This part is the lower length of the slim post that carries the lower roller of a seam sealing machine. Heights count from the top of the flange it stands on; the plate under the upper post lies at 336.6 mm.

A 12 mm cross shaft runs left to right through the post's axis at 34.6 mm. It turns in two bearing plates whose seating faces are 73 mm apart, with screws 22 mm before and behind the shaft. The plates shift 6 mm up or down. The shaft goes in from the right with its 33 mm sprockets fitted.

One chain climbs inside the post, 14 mm left of the axis, and needs oil monthly. Another, 12 mm right of the axis, leaves to the rear as a loop 37 mm high, towards a shaft 104 mm behind and 13 mm lower. A sheet hood covers this loop and ends 2.5 mm behind the post.

The roller pushes the post forward with 215 N at 597 mm and down with 590 N. Cloth on the table adds 66 N m forward. There is lint about. Quantity: 300 a year.

The post must be a column and a chain case at once, so I choose 73 mm square tube with a 4.76 mm wall, in S235. It is sawn to 336.6 mm, milled on three sides, welded between flange and top plate, and powder coated. The flat sides seat the bearing plates at the right distance without spacers.

Both sides have a 34 mm hole at the shaft; through the right one the 33 mm sprockets pass. M5 threads 22 mm to either side of it take the plates' screws, so no nuts have to be held beside the sprockets.

The rear window is 48 mm wide and 54 mm high. The chain loop clears it over the whole 12 mm of adjustment. A 9 mm hole in the right side, 279 mm up, lets a nozzle reach the climbing chain. Left open, it would let lint in onto the oiled chain, so I close it between oilings with a ribbed push-in plug of soft plastic. The ribs grip inside the hole; a snap-in plug for thin sheet wouldn't catch behind the 4.76 mm wall.

The weakest section is at the shaft, where window and holes leave about 11 cm³. There 215 N x 0.56 m + 66 N m = 187 N m gives 17 MPa, far below the steel's 235 MPa.

CAD program (build123d, mm):

```python
"""Lower post."""

import math
from build123d import *

X, Y, Z = Vector(1, 0, 0), Vector(0, 1, 0), Vector(0, 0, 1)
CUT = Mode.SUBTRACT


def facing(at, way, turn=0):
    """A place whose z points along way, turned about it."""
    way = Vector(way)
    across = Y if abs(way.X) > 0.9 else X
    return Location(Plane(at, x_dir=across - way * way.dot(across), z_dir=way)) * Rot(0, 0, turn)


HALF = 12.7
FIVE_EIGHTHS = 15.88
TUBE_H = 69.85
TUBE_WALL = 4.76
BASE_Z = 103
DECK = BASE_Z + TUBE_H
CHAIN_PITCH, TEETH = 6.35, 15
SHORT_LINKS, POST_LINKS, NECK_LINKS, HEAD_LINKS = 48, 192, 60, 74
SHORT_RUN, POST_RUN, NECK_RUN, HEAD_RUN = [(links - TEETH) / 2 * CHAIN_PITCH for links in (SHORT_LINKS, POST_LINKS, NECK_LINKS, HEAD_LINKS)]
KNEE_Z = 798
STEP_Z = 538
POST_WIDE = 73.025
POST_R = 6
FLANGE_TOP = DECK + HALF + FIVE_EIGHTHS
PLATE_SCREWS = (-22, 22)
SPROCKET_WAY = 34
POST_OILER = (12, 279)
POST_WINDOW = (48, -28, 26)
POST_SHAFT_Z = KNEE_Z - POST_RUN


def span(size):
    return size if isinstance(size, tuple) else (-size / 2, size / 2)


def rods(d, places, way, length, mode=Mode.ADD):
    with Locations(*(facing(at, way) for at in places)):
        Cylinder(d / 2, length, align=(Align.CENTER, Align.CENTER, Align.MIN), mode=mode)


def holes(d, places, way, depth):
    rods(d, places, way, depth, CUT)


def outline(*points):
    """A face through corners (u, v) or (u, v, radius)."""
    corners, path = [Vector(p[0], p[1]) for p in points], []
    for k, (corner, point) in enumerate(zip(corners, points)):
        if len(point) < 3 or not point[2]:
            path.append([corner])
            continue
        back, on = (corners[k - 1] - corner).normalized(), (corners[(k + 1) % len(corners)] - corner).normalized()
        half = math.acos(back.dot(on)) / 2
        leg = point[2] / math.tan(half)
        path.append([corner + back * leg, corner + (back + on).normalized() * point[2] * (1 / math.sin(half) - 1), corner + on * leg])
    edges = []
    for here, there in zip(path, path[1:] + path[:1]):
        if len(here) == 3:
            edges.append(Edge.make_three_point_arc(*here))
        if (there[0] - here[-1]).length > 1e-6:
            edges.append(Edge.make_line(here[-1], there[0]))
    return Face(Wire(edges))


def oblong(u, v, radius=0):
    (u0, u1), (v0, v1) = span(u), span(v)
    return outline((u0, v0, radius), (u1, v0, radius), (u1, v1, radius), (u0, v1, radius))


def prism(face, axis, size, mode=Mode.ADD, at=Location()):
    """Extrudes a face along X (u, v are y, z), Y (x, z) or Z (x, y)."""
    start, end = span(size)
    plane = Plane.YZ if axis is X else Plane.XZ if axis is Y else Plane.XY
    extrude(face.moved(at * Pos(axis * start) * Location(plane)), amount=end - start, dir=way_of(at, axis), mode=mode)


def box_tube(u, v, wall, radius, axis, size):
    (u0, u1), (v0, v1) = span(u), span(v)
    prism(oblong(u, v, radius), axis, size)
    prism(oblong((u0 + wall, u1 - wall), (v0 + wall, v1 - wall), radius - wall), axis, size, CUT)


def way_of(place, way):
    return (place * Pos(way)).position - place.position


shaft, side, (wide, low, high) = POST_SHAFT_Z - FLANGE_TOP, POST_WIDE / 2, POST_WINDOW
with BuildPart() as piece:
    box_tube(POST_WIDE, POST_WIDE, TUBE_WALL, POST_R, Z, (0, STEP_Z - FLANGE_TOP))
    holes(SPROCKET_WAY, [(-side, 0, shaft)], X, POST_WIDE)
    holes(5, [(-side, y, shaft) for y in PLATE_SCREWS], X, POST_WIDE)
    prism(oblong(wide, (shaft + low, shaft + high), 6), Y, (side - 6, side), CUT)  # chain window
    holes(9, [(side, *POST_OILER)], -X, 6)  # for oiling the chain; a ribbed push-in plug keeps lint out

result = piece.part
```
